A small harvesting gripper needs its hinged cup, which closes on a fixed cup, snips off a grape sprig of about 60 by 45 mm and keeps it. Measured from the tool face (z = 0, x toward the opening side), the hinge axis runs along y at x = 0, z = 122, and the cup swings 0 to 50°; a servo horn and an idler offer flat faces at y = ±25, each with four M2.5 threads on a 20 mm circle, at 45° to x and z while the cup is shut, and the servo's body reaches x = ±16.75 and ends at z = 135.5. The fixed cup's rim lies on x = -0.3, centred on y = -7, 98 mm wide at z = 144 and 118 mm at z = 224, with 14 mm corners. A bought blade, 38 × 19 × 0.6 mm with two holes for M3 screws 24 mm apart and 11.5 mm behind its edge, must hold that edge at x = 0, y = 34, z = 167 to 205 and press with up to 155 N on a 42 mm long anvil in the fixed cup. It meets juice and dust; ten are needed a year.

The cup must be light, match a tapered rim and hold a blade inside. Ten a year don't justify a mould, and the inner ledge would need a slide in one, so it is printed in PA12.

The tub is 44 mm deep with 2.5 mm walls, and 6 mm at the root, where the arms join. Two arms, 5.5 mm thick, straddle the servo and screw to horn and idler. The blade lies just outside one of them, which therefore takes about 172 N when the blade presses with 155 N; 41 mm from the blade's middle its section is 20.5 mm wide, which gives 18.3 MPa at most.

The blade lies against a ledge, with a shoulder behind its back, so the cutting force goes into the ledge and not the screws. These enter from outside, countersunk, into nuts on the blade. Beside the edge the rim stands back 5 mm, so that only the blade meets the stalk.

CAD program (build123d, mm):

```python
"""Moving cup."""

from functools import cache
from build123d import *

CLEAR = {2: 2.4, 2.5: 2.9, 3: 3.4, 4: 4.5, 5: 5.5, 6: 6.6, 8: 9}  # ISO 273
SUNK_HEAD, SUNK_BY = 2.24, 0.3  # ISO 10642: head over thread; how far the head lies under the face
CUP_ROOT, CUP_TIP, CUP_LONG, CUP_FROM, CUP_ROUND, CUP_DROP = 98, 118, 80, 144, 14, 7  # over the rim: width at each end, length, start, corners; how far their middle lies toward -y
CUP_WALL = 2.5
CUP_FLOOR = 6
CUP_SEAM = 0.6
CUP_ROWS = [(CUP_SEAM / 2, 0), (3, 0), (9, 4), (37, 9), (44, 15)]  # from the seam, and in from the rim: lip, flare, tapered side and bevelled back
SERVO = (33.5, 44, 58.5)
SERVO_AXIS = 122
HORN = 3
HORN_D = 26
HORN_CIRCLE = 20
YOKE = 5.5
BLADE, BLADE_Y, BLADE_Z, BLADE_OUT, BLADE_SEAT, BLADE_SCREWS, ANVIL = (19, 38, 0.6), 34, 186, 5, 5, 24, (3, 8, 42)  # inside the cups
UP = (Align.CENTER, Align.CENTER, Align.MIN)
FLIP = Rot(180, 0, 0)


def half_section(*corners):
    """The sketch of a turned piece, from corners (diameter, z) or (diameter, z, chamfer)."""
    spots, points = [Vector(c[0] / 2, 0, c[1]) for c in corners], []
    for k, (corner, spot) in enumerate(zip(corners, spots)):
        beside = (spots[k - 1], spots[(k + 1) % len(spots)])
        points += [spot + (other - spot).normalized() * corner[2] for other in beside] if len(corner) > 2 else [spot]
    return Face(Wire.make_polygon(points))


def on_circle(d, z, count, first=0, down=False):
    """Places on a bolt circle; their z points out of the face."""
    return [Rot(0, 0, first + 360 * k / count) * Pos(d / 2, 0, z) * (FLIP if down else Location()) for k in range(count)]


def sink(places, *corners):
    """Cuts a round hollow of that half section at each place."""
    tool = Solid.revolve(half_section(*corners), 360, Axis.Z)
    add([place * tool for place in places], mode=Mode.SUBTRACT)


def drill(places, d, depth, above=0):
    sink(places, (0, above), (d, above), (d, -depth), (0, -depth))


def countersink(places, m, depth):
    d = SUNK_HEAD * m + 2 * SUNK_BY
    sink(places, (0, 0.5), (d + 1, 0.5), (CLEAR[m], (CLEAR[m] - d) / 2), (CLEAR[m], -depth), (0, -depth))


JAW_AXIS = Pos(0, 0, SERVO_AXIS) * Rot(-90, 0, 0)


def horn_screw_places(out=0):
    """On the horn and on the idler opposite, about the jaw's axis."""
    return [place for side in (1, -1) for place in on_circle(HORN_CIRCLE, side * (SERVO[1] / 2 + HORN + out), 4, 45, down=side < 0)]


BLADE_PLACE = Pos(BLADE[0] / 2, BLADE_Y, BLADE_Z) * Rot(90, 0, 0)


def blade_screw_places(z):
    return [Pos(2, side * BLADE_SCREWS / 2, z) for side in (-1, 1)]


def cup_outline(x, inset, root):
    """The cups' section at x, so far inside the rim along the sides and the tip, and at the root."""
    ends = [(CUP_ROOT / 2 + (CUP_TIP - CUP_ROOT) / 2 * along / CUP_LONG - inset, CUP_FROM + along) for along in (root, CUP_LONG - inset)]
    with BuildSketch(Plane.YZ.offset(x)) as outline:
        Polygon(*[(side * y - CUP_DROP, z) for side in (1, -1) for y, z in ends[::side]], align=None)
        fillet(outline.vertices(), CUP_ROUND - inset / 2)
    return outline.sketch


@cache
def cup_body(side):
    with BuildPart() as body:
        loft([cup_outline(side * x, inset, inset) for x, inset in CUP_ROWS], ruled=True)
    return body.part


@cache
def cup_room(side):
    _, (lip, _), *rows, (back, bevel) = CUP_ROWS
    with BuildPart() as room:
        steps = [(0, 0), (lip - 1, 0), *[(x - 1, inset) for x, inset in rows], (back - CUP_WALL, bevel - 1)]
        loft([cup_outline(side * x, inset + CUP_WALL, inset + CUP_FLOOR) for x, inset in steps], ruled=True)
    return room.part


def cup_ledge(side, x0, x1, y, long):
    """A pad inside a cup's +y wall, with its face at y."""
    with BuildPart() as ledge:
        with Locations((side * (x0 + x1) / 2, y, BLADE_Z)):
            Box(x1 - x0, CUP_TIP, long, align=(Align.CENTER, Align.MIN, Align.CENTER))
    return ledge.part


CUP_ARM_TOP = CUP_FROM + CUP_ROWS[-2][1] + 2


@cache
def make_moving_cup():
    heads = [BLADE_PLACE * place * FLIP for place in blade_screw_places(-BLADE_SEAT)]
    with BuildPart() as cup:
        add(cup_body(1))
        for side in (-1, 1):
            with BuildSketch(Plane.XZ.offset(side * (SERVO[1] / 2 + HORN))):
                Polygon((-10, SERVO_AXIS + 8), (12, SERVO_AXIS - 7), (26, CUP_ARM_TOP), (2, CUP_ARM_TOP), (2, CUP_FROM + 1), align=None)
                with Locations((0, SERVO_AXIS)):
                    Circle(HORN_D / 2 + 2)
            extrude(amount=side * YOKE)
        add(cup_room(1) - cup_ledge(1, BLADE_OUT, BLADE_OUT + BLADE[0], BLADE_Y - 2, ANVIL[2]), mode=Mode.SUBTRACT)  # the blade's seat stays
        drill([JAW_AXIS * place for place in horn_screw_places(YOKE)], CLEAR[2.5], YOKE)
        with Locations(BLADE_PLACE):  # leaves a shoulder for the blade's back
            Box(BLADE[0], ANVIL[2], 2, align=UP, mode=Mode.SUBTRACT)
        add(cup_ledge(1, 0, BLADE_OUT, BLADE_Y, BLADE[1]), mode=Mode.SUBTRACT)  # the rim stands back, so that only the edge meets the stalk
        drill(heads, 8, 0, above=CUP_ROUND)
        countersink(heads, 3, BLADE_SEAT)
    return cup.part


result = make_moving_cup()
```
